A push-pull rod leaves the barrel of a truck's brake adjuster, low down behind the wheel. The boot closes the gap between them. Distances are from the barrel's end face.

- Barrel: 37 mm across at its face, with a seat 30 mm wide and 6 mm deep.
- In the seat stands a steel tube, 27 mm outside, 25 mm inside, 6.5 mm long.
- Rod: 11 mm, with a groove 9 mm in diameter and 2.5 mm wide. The groove can lie 5 to 33 mm out, and moves part of this way at every stop.
- Round the rod's inner end slides a sleeve, 21.7 mm across, which comes up to 10 mm out of the barrel.
- The rod leans 8 to 11 degrees, always to the same side. With the groove 29 mm out, its axis crosses the barrel's 2 mm inside the face.
- The boot may not hold the rod back noticeably.
- Salt water, mud, grease inside, ozone, −25 to +80 °C.
- 50,000 a year.

Chloroprene stands weather, ozone and splashes of grease. The boot is compression moulded, parted at the back of its flange, and stripped off its core.

For 28 mm of travel in so little length, it rolls instead of folding like a bellows. It is moulded in its shape with the groove 29 mm out, and the dome turns inward as the rod goes home. The last 3.5 mm outward stretch some 20 mm of wall by under a fifth, which chloroprene bears. The wall is an even 1 mm from bead to neck, so that no thick place stops the roll.

The foot's wall is 2.1 mm. Between seat and tube there is 1.5 mm, so it is squeezed by over a quarter, which seals and holds it. A 3 mm flange covers the barrel's face.

The foot is 4.5 mm long, though its seat is 6 mm deep, for rubber gives way but doesn't shrink. It holds about 770 mm³, and the gap beside the tube about 810, so the squeezed rubber has room to spread inward. A 6 mm foot would hold about 1,050 mm³ and push the flange over 1.5 mm off the barrel's face.

The neck is moulded 5.5 % under the rod's size, with a lip for the groove. It leans about 9.5 degrees with the rod, as a straight neck would be bent open on one side.

CAD program (CadQuery, mm):

```python
"""Boot."""

from math import asin, cos, degrees, radians, sin
import cadquery as cq

CENTRES = 38  # from the adjuster's pivot to the barrel's axis; the adjuster's sizes serve only to find the rod's lean and place
ARM = 152.4
ARM_SET = 3
BARREL_END = 86
BOOT_SEAT_D = 30
BOOT_SEAT_DEPTH = 6
ROD_L = 83
ROD_D = 11
LIP_AT, LIP_W, LIP_D = 32, 2.5, 9
FLANGE_R, FLANGE_T, BEAD_R, BEAD_X, BOOT_R, STEP_X, DOME_R, DOME_X = 18.7, 3, 15.4, 5.5, 14.2, 14, 12.7, 26
DOME_ROUND, DIMPLE_R, DIMPLE_X, NECK_R, NECK_END, BOOT_LEAN = 4.6, 6.4, 23, 7.2, 36.5, 4
BOOT_WALL = 1  # even from bead to neck, so that the dome rolls inward with the rod
RETAINER_D, RETAINER_WALL, RETAINER_L, FOOT_BORE = 27, 1, 6.5, 26  # the boot's foot is squeezed by a quarter
FOOT_L = 4.5  # shorter than the seat is deep, so that the squeezed rubber has room to spread
SNUG = 0.945  # the neck is moulded this much of the rod's width
PIN_SPACING = 35
SWING = 22.5
EYE = cq.Vector(ARM * cos(radians(ARM_SET)), -ARM * sin(radians(ARM_SET)))
SMALL_PIN = EYE + cq.Vector(PIN_SPACING * sin(radians(SWING)), PIN_SPACING * cos(radians(SWING)))
ROD_SLOPE = degrees(asin((CENTRES - SMALL_PIN.y) / ROD_L))
PISTON_X = SMALL_PIN.x - ROD_L * cos(radians(ROD_SLOPE))


def turned(*points):
    """The solid of revolution of an outline of (diameter, place along the x axis)."""
    outline = [(at, d / 2) for d, at in points]
    return cq.Workplane("XY").polyline(outline).close().revolve(360, (0, 0, 0), (1, 0, 0))


def turned_round(points, rounds):
    """The solid of revolution about x of an outline of (x, radius), with some (corner, fillet radius) rounded."""
    skin = cq.Sketch().polygon([*points, points[0]])
    for corner, radius in rounds:
        skin = skin.reset().vertices(cq.selectors.NearestToPointSelector(corner)).fillet(radius)
    return cq.Workplane("XY").placeSketch(skin.reset()).revolve(360, (0, 0, 0), (1, 0, 0))


def on_rod(body):
    """A body made along x, set along the leaning rod."""
    return body.rotate((0, 0, 0), (0, 0, 1), -ROD_SLOPE).translate((PISTON_X - BARREL_END, 0, 0))


def boot_dome(wall=0):
    """The boot's rolling part, or with a wall the room in it. It leans toward the rod."""
    step = [(STEP_X - 0.4 * wall, BOOT_R - wall), (STEP_X + 2 - 0.4 * wall, DOME_R - wall)]
    roll = [(DOME_X - wall, DOME_R - wall), (DOME_X - wall, DIMPLE_R + wall), (DIMPLE_X - wall, DIMPLE_R + wall)]
    skin = [(FLANGE_T + 0.5, 0), (FLANGE_T + 0.5, BOOT_R - wall), *step, *roll, (DIMPLE_X - wall, 0)]
    radii = (2.5 - wall, 2.5 + wall, DOME_ROUND - wall, 1.6 - wall, 0.6 + wall)
    dome = turned_round(skin, zip(step + roll, radii))
    return dome.rotate((BEAD_X, 0, 0), (BEAD_X, 0, 1), -BOOT_LEAN)


def boot_parts():
    """The boot's outside and the room in it, along x from the barrel's end.

    The rod always leans toward -y, by 8 to 11 degrees; the neck is moulded leaning, as the rod would bend a straight one
    """
    foot = BOOT_SEAT_D / 2 + 0.1
    neck_x, shoulder, bore = DIMPLE_X + BARREL_END - PISTON_X - BOOT_WALL, RETAINER_L - BOOT_SEAT_DEPTH, SNUG * ROD_D

    lead_in = [(-FOOT_L, foot - 0.7), (2 - FOOT_L, foot)]
    skin = [(-FOOT_L, 0), *lead_in, (0, foot), (0, FLANGE_R), (FLANGE_T, FLANGE_R), (FLANGE_T, BEAD_R + 1.3),
            (FLANGE_T - 0.8, BEAD_R + 1.3), (FLANGE_T - 0.8, BEAD_R), (BEAD_X, BEAD_R), (BEAD_X, 0)]
    neck = turned((0, neck_x), (2 * NECK_R, neck_x), (2 * NECK_R, LIP_AT), (2 * NECK_R - 1, LIP_AT + 1), (2 * NECK_R - 1, NECK_END - 1),
                  (ROD_D + 1, NECK_END), (0, NECK_END))
    outside = (
        turned_round(skin, [((BEAD_X, BEAD_R), 0.6), ((FLANGE_T, FLANGE_R), 0.6)])
        .union(boot_dome())
        .union(on_rod(neck))
    )

    stop = RETAINER_D - 2 * RETAINER_WALL
    rod_room = turned((0, neck_x - 3), (bore, neck_x - 3), (bore, LIP_AT), (SNUG * LIP_D, LIP_AT), (SNUG * LIP_D, LIP_AT + LIP_W), (bore, LIP_AT + LIP_W),
                      (bore, NECK_END), (0, NECK_END))
    room = (
        turned((0, -BOOT_SEAT_DEPTH), (FOOT_BORE, -BOOT_SEAT_DEPTH), (FOOT_BORE, shoulder), (stop, shoulder), (stop, BEAD_X), (0, BEAD_X))
        .union(boot_dome(BOOT_WALL))
        .union(on_rod(rod_room))
    )
    return outside, room


outside, room = boot_parts()
result = outside.cut(room)
```
